A solar walking toy rolls on two of these wheels, one in each foot, so we need 400,000 a year of a single design for both sides. The wheel turns freely on a plastic axle of 3.8 mm, between a shoulder and a sprung catch 7.7 mm further out, which measures 4.4 mm over its tips. The floor is 14 mm below the axis. An equal-speed toothed wheel above drives it: 38 teeth, module 0.7, 20 degrees, at 26.6 to 27.0 mm centres as the leg swings. Measured outward from the shoulder, the driver's teeth lie from -0.5 to 3.3 mm, with a rib 27.4 mm across just inside them. A child's push can put 10 N on the wheel.

Equal speed means 38 teeth of module 0.7 here too, and their tips make exactly the 28 mm that the floor asks for. So the teeth are also the tread. They are thinned for 0.2 mm of backlash.

The wheel is 8.2 mm wide, with two rows of teeth and a rib 0.6 mm wide between them. The inner row meshes, and the rib starts about 0.6 mm beyond the driver's face. The mould parts at the rib, so the teeth taper away from it on both sides. At 27.4 mm across, the rib stays off the floor.

Inside, the wheel is an ABS shell with a 1.2 mm web near the outer face and about 1.2 mm under the teeth. The hub is 6.8 mm across with a 3.9 mm bore. At 7.5 mm long it has 0.2 mm of float on the axle, and the length keeps the wheel from leaning.

The part in FreeCAD (millimetres):

```python
"""Foot wheel."""

import FreeCAD as App
import Part
from FreeCAD import Vector
from math import acos, cos, degrees, pi, radians, sin, tan

WALL = 1.2
DRAFT, LEAST_DRAFT = 1, 0.7
LAND = 2.8  # a deep seat is straight for this length only, and drafted beyond it
PLAY, SLIP = 0.2, 0.1  # on the diameter: loose running fits; gear bores, axles, and pegs and tabs that only locate
LEAD_IN = 0.3  # lead-in chamfers
WHEEL_TEETH, WHEEL_MODULE, WHEEL_BACKLASH = 38, 0.7, 0.2
WHEEL_R = WHEEL_MODULE * (WHEEL_TEETH + 2) / 2
WHEEL_WIDTH, WHEEL_RIM_D, WHEEL_BEVEL, WHEEL_DISH = 8.2, 22.4, 0.8, 0.7
TREAD_RIB, TREAD_RIB_D = 0.6, 27.4  # between the two rows of teeth
AXLE_D = 3.8
WHEEL_FACE = WHEEL_WIDTH - WHEEL_DISH


def polar(radius, angle, z=0):
    return Vector(radius * cos(radians(angle)), radius * sin(radians(angle)), z)


def toothed(count, module, backlash, addendum=1, dedendum=1.25, z=0, size=1):
    """Involute teeth of 20 degrees, the first on +X."""
    pitch, angle = count * module / 2, radians(20)
    base, root, tip = pitch * cos(angle), pitch - module * dedendum, pitch + module * addendum
    thick = pi / 2 * module - backlash
    flank = [base, (base + tip) / 2, tip]
    half = [degrees(thick / (2 * pitch) + tan(angle) - angle - tan(acos(base / r)) + acos(base / r)) for r in flank]
    edges = []
    for k in range(count):
        middle, following = 360 * k / count, 360 * (k + 1) / count
        rise, fall = ([polar(r * size, middle + way * h, z) for r, h in zip(flank, half)] for way in (-1, 1))
        gap = [
            fall[0],
            polar(root * size, middle + half[0], z),
            polar(root * size, following - half[0], z),
            polar(base * size, following - half[0], z),
        ]
        edges.append(Part.Arc(*rise).toShape())
        edges.append(Part.makeLine(rise[-1], fall[-1]))
        edges.append(Part.Arc(*fall[::-1]).toShape())
        edges += [Part.makeLine(a, b) for a, b in zip(gap, gap[1:])]
    return Part.Wire(edges)


def slope(height, draft=DRAFT):
    return abs(height) * tan(radians(draft))


def rounds(profile):
    """A turned shape along Z, from (diameter, height) rows, lowest first."""
    points = [Vector(0, 0, profile[0][1]), *(Vector(d / 2, 0, z) for d, z in profile), Vector(0, 0, profile[-1][1])]
    face = Part.Face(Part.makePolygon(points + points[:1]))
    return face.revolve(Vector(0, 0, 0), Vector(0, 0, 1), 360)


def wheel_rim():
    """Web and toothed tread, drafted both ways from the rib; the inner face is Z = 0."""
    thinner, smaller = 2 * slope(WHEEL_WIDTH / 2), 1 - slope(WHEEL_WIDTH / 2) / WHEEL_R
    rows = [(0, WHEEL_BACKLASH + thinner, smaller), (WHEEL_WIDTH / 2, WHEEL_BACKLASH, 1), (WHEEL_WIDTH, WHEEL_BACKLASH + thinner, smaller)]
    rim = Part.makeLoft([toothed(WHEEL_TEETH, WHEEL_MODULE, backlash, z=z, size=size) for z, backlash, size in rows], True, True)

    outside = 2 * WHEEL_R + 1
    bevels = rounds([(WHEEL_RIM_D + 1, -0.1), (outside, 2 * PLAY), (outside, WHEEL_WIDTH - WHEEL_BEVEL - 0.5), (2 * WHEEL_R - 2 * WHEEL_BEVEL - 2, WHEEL_WIDTH + 0.5)])
    # half a tooth round, so that the seam lies in a gap and no bevel is split
    rim = rim.common(bevels.rotated(Vector(0, 0, 0), Vector(0, 0, 1), 180 / WHEEL_TEETH))

    rim = rim.fuse(Part.makeCylinder(TREAD_RIB_D / 2, TREAD_RIB, Vector(0, 0, (WHEEL_WIDTH - TREAD_RIB) / 2)))
    rim = rim.cut(rounds([(WHEEL_RIM_D - 2 * slope(WHEEL_DISH), WHEEL_FACE), (WHEEL_RIM_D, WHEEL_WIDTH)]))
    depth = WHEEL_FACE - WALL
    return rim.cut(rounds([(WHEEL_RIM_D, 0), (WHEEL_RIM_D - 2 * slope(depth), depth)]))


hub_d, hub_height = AXLE_D + 3, WHEEL_FACE - WALL
wheel = wheel_rim().fuse(rounds([(hub_d - 2 * slope(hub_height), 0), (hub_d, hub_height)]))

# A deep seat has its size over the last land.
seat_d = AXLE_D + SLIP
mouth = seat_d + 2 * slope(WHEEL_FACE - LAND, LEAST_DRAFT)
wheel = wheel.cut(rounds([(mouth + 2 * LEAD_IN, 0), (mouth, LEAD_IN), (seat_d, WHEEL_FACE - LAND), (seat_d, WHEEL_FACE)]))

result = wheel
Part.show(result)
```
